A 7.5 mm power lead enters the side of a motor through this block, which must keep out water to IP55 at a housing temperature near 93 °C. Measure from the joint between frame and rear bracket, on the body's flat. The frame has a window 9.4 mm wide and 3 mm long, centred 4.6 mm ahead of the joint, through which four 1.6 mm cores pass side by side; round it lies a foam gasket 19 mm wide, from 0.3 to 8.6 mm ahead, 3 mm thick when free and 2 mm when fitted. The bracket offers a seat 22.6 mm wide, 0.5 mm below the flat, with two M2.5 threads 14.8 mm apart, 3.5 mm behind the joint. An M12 x 1 nut closes a 10.9 mm seal round the lead with about 250 N. The need is 20,000 a year.

The block must seal on one part and be screwed to another. It therefore stands only on a heel on the bracket's seat and hangs 0.3 mm clear over the frame. A recess 1.7 mm deep plus that gap gives the foam its 2 mm, and the foam takes up a small step between the two parts.

PA6-GF30 V0 is stiff enough for the thread and moulds in one piece. The M12 x 1 thread is cut afterwards, which keeps the mould free of threaded slides.

The gland rises to 11.3 mm above the flat, with a bore of 8 mm for the jacket. A slot at its foot, offset 2.1 mm, leads the cores in a row down to the window. A run-out groove of 10.6 mm under the thread leaves a 1.3 mm wall. The nut's 250 N runs between the thread and the seal on the gland's top, both above the groove, so it doesn't pull on this wall. Tightening twists it: 250 N takes about 0.2 x 12 mm x 250 N = 0.6 N m, which makes 3.8 MPa of shear there.

A shallow dish in the top steers the seal onto the lead. A pocket between the screws evens the wall.

CAD program (build123d, mm):

```python
"""Outlet block. The origin is on the gland's axis, 2.5 mm ahead of the joint, at the block's underside, 0.3 mm above the flat; y points to the rear and z outward."""

import math
from build123d import *

DRAFT, CORE_DRAFT = 1, 3  # degrees: the moulding's draft, and a core pin's unless told otherwise
STOCK = 0.5  # the bracket's seat lies so far below the flat
CAST_R = 0.6  # at the foot of a core pin's hole
LEAD_IN = 0.4
THREADS = {2.5: (0.45, 2.05, 2.9), 3: (0.5, 2.5, 3.4), 4: (0.7, 3.3, 4.5)}
PAN_HEADS = {2.5: (5, 2.1), 3: (5.6, 2.4)}  # ISO 7045
WINDOW_Z = 99.4
OUTLET_Z = 101.5
BLOCK_W, BLOCK_FRONT, BLOCK_REAR, BLOCK_H, BLOCK_R = 22, -7.3, 9, 5.4, 1
OUTLET_GAP, HEEL_Y = 0.3, 2.7  # the block stands on its heel, on a level seat of the rear bracket, and reaches over the frame
HEEL_H = OUTLET_GAP + STOCK
BLOCK_SCREW_X, BLOCK_SCREW_Y, BLOCK_SEAT = 7.4, 6, 2.8
FOAM_W = 19
FOAM_FRONT = -6.1
FOAM_REAR = 2.2
FOAM_FITTED = 2
CORE_SLOT, CORE_SLOT_TOP = (8.6, 2.2), 4.2  # the four cores pass side by side
GLAND_D = 12
GLAND_BORE = 8
GLAND_FLOOR = 3
GLAND_TOP = 11
GLAND_NECK, GLAND_NECK_H, GLAND_DISH = 10.6, 1.6, 0.4
BOTTOM = (Align.CENTER, Align.CENTER, Align.MIN)
TOP = (Align.CENTER, Align.CENTER, Align.MAX)


def lean(height, angle):
    return height * math.tan(math.radians(angle))


def outline(corners, plane=Plane.XY):
    """A sketch through corners (x, y), or (x, y, radius) where rounded."""
    with BuildSketch(plane) as sketch:
        Polygon(*[c[:2] for c in corners], align=None)
        for x, y, radius in (c for c in corners if len(c) == 3):
            fillet(sketch.vertices().sort_by_distance((x, y, 0))[0], radius)
    return sketch.sketch


def half_section(corners):
    """Half a section through the z axis, from corners (r, z), to be revolved."""
    return outline(corners, Plane.XZ)


def cored(d, depth, draft=CORE_DRAFT):
    """What a tapered core pin leaves, down from z = 0."""
    with BuildPart() as pin:
        revolve(half_section([(0, 0), (d / 2, 0), (d / 2 - lean(depth, draft), -depth, CAST_R), (0, -depth)]), Axis.Z)
    return pin.part


def make_ring(outside, inside, height):
    with BuildPart() as ring:
        with BuildSketch():
            Circle(outside / 2)
            Circle(inside / 2, mode=Mode.SUBTRACT)
        extrude(amount=height)
    return ring.part


def outlet_corners(width, front, rear, radius):
    return [(-width / 2, front, radius), (width / 2, front, radius), (width / 2, rear, radius), (-width / 2, rear, radius)]


BLOCK_SCREWS = [(-BLOCK_SCREW_X, BLOCK_SCREW_Y), (BLOCK_SCREW_X, BLOCK_SCREW_Y)]
WINDOW_Y = WINDOW_Z - OUTLET_Z


def block_hollow():
    """Under the block: the gasket's recess, and the cores' slot up into the gland's bore."""
    with BuildPart() as hollow:
        extrude(outline(outlet_corners(FOAM_W + 0.4, FOAM_FRONT - 0.2, FOAM_REAR + 0.2, 0.8)), FOAM_FITTED - OUTLET_GAP, taper=DRAFT)
        with BuildSketch():
            with Locations((0, WINDOW_Y)):
                SlotOverall(CORE_SLOT[0] + 0.2, CORE_SLOT[1] + 0.2)
        extrude(amount=CORE_SLOT_TOP, taper=DRAFT)
    return hollow.part


def block_moulding():
    head = PAN_HEADS[2.5][0] + 0.4
    with BuildPart() as block:
        extrude(outline(outlet_corners(BLOCK_W, BLOCK_FRONT, BLOCK_REAR, BLOCK_R)), BLOCK_H, taper=DRAFT)
        fillet(block.edges().group_by(Axis.Z)[-1], 0.5)
        extrude(outline(outlet_corners(BLOCK_W, HEEL_Y, BLOCK_REAR, BLOCK_R)), -HEEL_H, taper=DRAFT)
        for x in (BLOCK_SCREW_X - head / 2 - 0.1, -BLOCK_W + head / 2 + 0.1 - BLOCK_SCREW_X):  # the rear corners slope down to the screws
            extrude(outline([(2.5, BLOCK_H), (BLOCK_REAR - 1, BLOCK_SEAT), (BLOCK_REAR + 1, BLOCK_SEAT), (BLOCK_REAR + 1, BLOCK_H)], Plane.YZ.offset(x)), BLOCK_W, mode=Mode.SUBTRACT)
        with Locations(*[(x, y, BLOCK_SEAT) for x, y in BLOCK_SCREWS]):
            Cone(head / 2 - 0.1, head / 2, BLOCK_H, align=BOTTOM, mode=Mode.SUBTRACT)
            Cone(THREADS[2.5][2] / 2 + 0.05, THREADS[2.5][2] / 2, BLOCK_SEAT + HEEL_H, align=TOP, mode=Mode.SUBTRACT)
        with Locations((0, 0, GLAND_FLOOR)):
            Cylinder(GLAND_D / 2, GLAND_TOP - GLAND_FLOOR, align=BOTTOM)  # the gland's thread
        chamfer(block.edges().group_by(Axis.Z)[-1], LEAD_IN)
        with Locations((0, 0, GLAND_TOP)):
            add(cored(GLAND_BORE + 0.1, GLAND_TOP - GLAND_FLOOR, DRAFT / 1.5), mode=Mode.SUBTRACT)
            Cone(GLAND_BORE / 2, GLAND_NECK / 2 - 0.2, GLAND_DISH, align=TOP, mode=Mode.SUBTRACT)  # steers the seal onto the lead
        add(block_hollow(), mode=Mode.SUBTRACT)
        with BuildSketch(Plane.XY.offset(-HEEL_H)):
            with Locations((0, BLOCK_SCREW_Y)):
                RectangleRounded(BLOCK_SCREW_X - 1, 2.4, 0.6)
        extrude(amount=GLAND_FLOOR + HEEL_H, taper=DRAFT, mode=Mode.SUBTRACT)  # evens the wall
    return block.part


with BuildPart() as block:
    add(block_moulding())
    with Locations((0, 0, BLOCK_H)):
        add(make_ring(GLAND_D + 2, GLAND_NECK, GLAND_NECK_H), mode=Mode.SUBTRACT)  # the nut can't run onto the thread's end

result = block.part
```
